- Closes a service opening in the underside of an outdoor breaker's steel beam. Fitters take it off to reach the linkage.
- Datum: centre of the opening, which is 260 x 220 mm with 25 mm corners.
- The galvanised beam floor has six M6 threads, at x = -144, 0 and 144, y = ±124.
- A flat rubber gasket, 3 mm thick and squeezed to 2.5, lies between.
- A breather drain M25 x 1.5 goes through the centre. Its thread is 9 mm long, and its nut 4 mm high.
- Neighbouring steelwork begins 172 mm from the centre along x; the beam ends at y = ±180.
- Load: its own weight, the gasket's pressure and some condensate.
- Outdoors, in splash water. 600 a year.

Nothing here needs a fold, so I make a flat plate, laser-cut from 3 mm stainless 304. It comes off for service, and a coating would be scratched at every screw; stainless needs only passivating.

The plate is 315 x 275 mm with 10 mm corners. That laps the opening by 27.5 mm all round and leaves 13.5 mm from screw centre to edge. It stays 14 mm clear of the steelwork at its ends. Eight 6.6 mm holes take the M6 screws, and a 25.4 mm hole the drain. With 3 mm of sheet and a 4 mm nut, the drain's 9 mm thread is long enough.

The gasket sets the thickness and the number of screws. With the floor's six threads alone, 248 mm would lie between screws on the two short sides. Squeezed by 0.5 mm, even soft rubber pushes back with some 0.3 MPa, which is 8 N per mm along a strip 27.5 mm wide. Taken as a beam clamped at the screws, with 100 mm of its width helping, a 2 mm sheet would bow there by 8 x 248^4 / (384 x 200000 x 67) = 6 mm. Over the 144 mm gaps on the long sides the same sum gives 0.7 mm, which is also more than the squeeze. The gasket would hardly be squeezed midway between screws, and splash water would get in.

So the sheet is 3 mm, and each short side has a screw in its middle, at x = ±144, y = 0. The screws halve the gap on the short sides to 124 mm, and the thicker sheet is 3.4 times as stiff. The bow is then 0.1 mm there and 0.2 mm on the long sides, which leaves 0.3 mm of squeeze or more. For these two screws I ask the beam floor's designer for two more M6 threads, and the gasket's designer for two 8 mm holes. The cover can't do without them: over 248 mm even the 3 mm sheet would bow by 1.8 mm. The widest gaps are then the 144 mm on the long sides, and I'd check the squeeze there on the first one.

The part in build123d (millimetres):

```python
"""Hand hole cover."""

from build123d import *

CLEAR = {3: 3.4, 4: 4.5, 5: 5.5, 6: 6.6, 8: 9, 10: 11, 12: 13.5, 16: 17.5, 20: 22}
COVER_T = 3  # thinner sheet would bow off the gasket between the screws
HAND_COVER = (315, 275, 10)
HAND_SCREWS = [(i * 144, j * 124) for i in (-1, 0, 1) for j in (-1, 0, 1) if i or j]
GLAND_D = 25
ON_BASE = (Align.CENTER, Align.CENTER, Align.MIN)


def panel(wide, high, radius=0, at=(0, 0), plane=Plane.XY):
    with BuildSketch(plane) as sketch:
        with Locations(at):
            RectangleRounded(wide, high, radius) if radius else Rectangle(wide, high)
    return sketch.sketch


def boss(diameter, start, end, places=((0, 0),), plane=Plane.XY, mode=Mode.ADD):
    """Round bosses at places on a plane, from start to end along its normal."""
    with Locations(*[plane.location * Pos(u, v, min(start, end)) for u, v in places]):
        Cylinder(diameter / 2, abs(end - start), align=ON_BASE, mode=mode)


def drill(diameter, start, end, places=((0, 0),), plane=Plane.XY):
    boss(diameter, start, end, places, plane, Mode.SUBTRACT)


with BuildPart() as cover:
    extrude(panel(*HAND_COVER), COVER_T)
    drill(CLEAR[6], 0, COVER_T, HAND_SCREWS)
    drill(GLAND_D + 0.4, 0, COVER_T)  # gland hole M25 for the drain

result = cover.part
```
